Two grey iron castings form the frame of a spline rolling machine. Behind the work they are clamped together at twelve places, and this part does the clamping.

Heights are from the joint between the castings:
- The lower casting has an M48 x 5 thread, 88 mm deep from the joint.
- The upper casting has a plain hole, 52 mm across and 720 mm long.
- A collar nut M48, 72 mm high, seats on top of the upper casting, at +720 mm. There is free room above it.

The upper casting is already in place when the part goes in, from above.

Rolling parts the castings with up to 300 kN. Bars in front carry about two thirds of it. Allow 50 kN at each of the twelve places, coming and going 150 times an hour. The joint must never open. We need 240 a year.

The 50 kN comes and goes with every shaft, so the part needs a clamping force well above it, and enough stretch to keep that force.

I turn it from 42CrMo4, 875 mm long, with M48 over 80 mm at each end. The lower thread leaves 8 mm of the tapped depth free. The upper one fills the nut and stands 3 mm past it.

Between them the waist is 40 mm thick. That is less than the thread's core, about 41.9 mm, so the stretch lies mostly in smooth metal. Cones 10 mm long lead into it, without a sharp step.

Tightened to 200 N/mm², the waist clamps with 1,257 mm² x 200 = 251 kN, five times the load. Its 695 mm then grow by 695 x 200 / 210,000 = 0.66 mm, so a few hundredths of settling in the joint cost little force.

Nothing is wider than 48 mm, so it drops through the 52 mm hole.

CAD program (FreeCAD, mm):

```python
"""Stud. z = 0 is its lower end, and the joint between the castings lies at z = 80; STUD_Z gives the heights of its ends over the floor."""

import FreeCAD as App
import Part
from FreeCAD import Vector


def size(span):
    return span[1] - span[0]


STUD_D = 48
STUD_Z = (1035, 1910)
STUD_THREAD = 80


def revolved(*corners):
    """A round body about z from the corners of its half section: (diameter, z) or (diameter, z, chamfer)."""
    points, outline = [Vector(corner[0] / 2, 0, corner[1]) for corner in corners], []
    for k, (corner, at) in enumerate(zip(corners, points)):
        near = (points[k - 1], points[(k + 1) % len(points)])
        outline += [at + (p - at).normalize() * corner[2] for p in near] if len(corner) > 2 else [at]
    profile = Part.Face(Part.makePolygon(outline + outline[:1]))
    return profile.revolve(Vector(0, 0, 0), Vector(0, 0, 1), 360)


length, waist = size(STUD_Z), STUD_D - 8
# M48 at both ends
stud = revolved((0, 0), (STUD_D, 0, 4), (STUD_D, STUD_THREAD), (waist, STUD_THREAD + 10),
                (waist, length - STUD_THREAD - 10), (STUD_D, length - STUD_THREAD), (STUD_D, length, 4), (0, length))

result = stud
Part.show(result)
```
